Two of these hold apart the aluminium shells of a hand tool for steel ties, and one of the two is also the axle of a steel crank; 6,000 are needed a year. Measured from the tool's mid-plane, each shell has a 7.0 mm bore with its floor at 8 mm, and an M4 × 10 countersunk screw whose head lies flush 4 mm beyond that floor. The crank is 6 mm thick with a 7.0 mm hole, turns 57° in grease between shell faces 3.45 mm either side of the mid-plane, and loads the axle with up to 1.8 kN.

The floors are 16 mm apart, so the post is 16 mm long and its end faces set the width of the tool. At 6.9 mm diameter it leaves 0.1 mm in the bores, for assembly and for the crank to turn.

Each screw reaches 10 - 4 = 6 mm into the post. The M4 threads are 7.5 mm deep, so no screw bottoms before it clamps. A 3.3 mm hole right through serves both threads.

The threads weaken the axle almost to its middle, so I check the section with a 4 mm hole. With 900 N on each side, supported at the middle of the shell's bores, bending comes to about 130 MPa. That is low for 42CrMo4. The post is turned from bar, tapped from both ends and blackened, and 0.3 mm chamfers lead it into the bores.

The part in CadQuery (millimetres):

```python
"""Post. Tapped M4 from both ends. One end is at z = 0, the tool's mid-plane at z = 8"""

import cadquery as cq

POST_D = 6.9
POST_LENGTH = 16
POST_THREAD = 7.5
CHAMFER = 0.3

result = (
    cq.Workplane("XY")
    .circle(POST_D / 2)
    .extrude(POST_LENGTH)
    .faces("<Z or >Z")
    .edges()
    .chamfer(CHAMFER)
    .faces(">Z")
    .workplane()
    .hole(3.3)
    .faces(">Z")
    .workplane(origin=(0, 0, 0))
    .hole(4, POST_THREAD)
    .faces("<Z")
    .workplane(origin=(0, 0, 0))
    .hole(4, POST_THREAD)
)
```
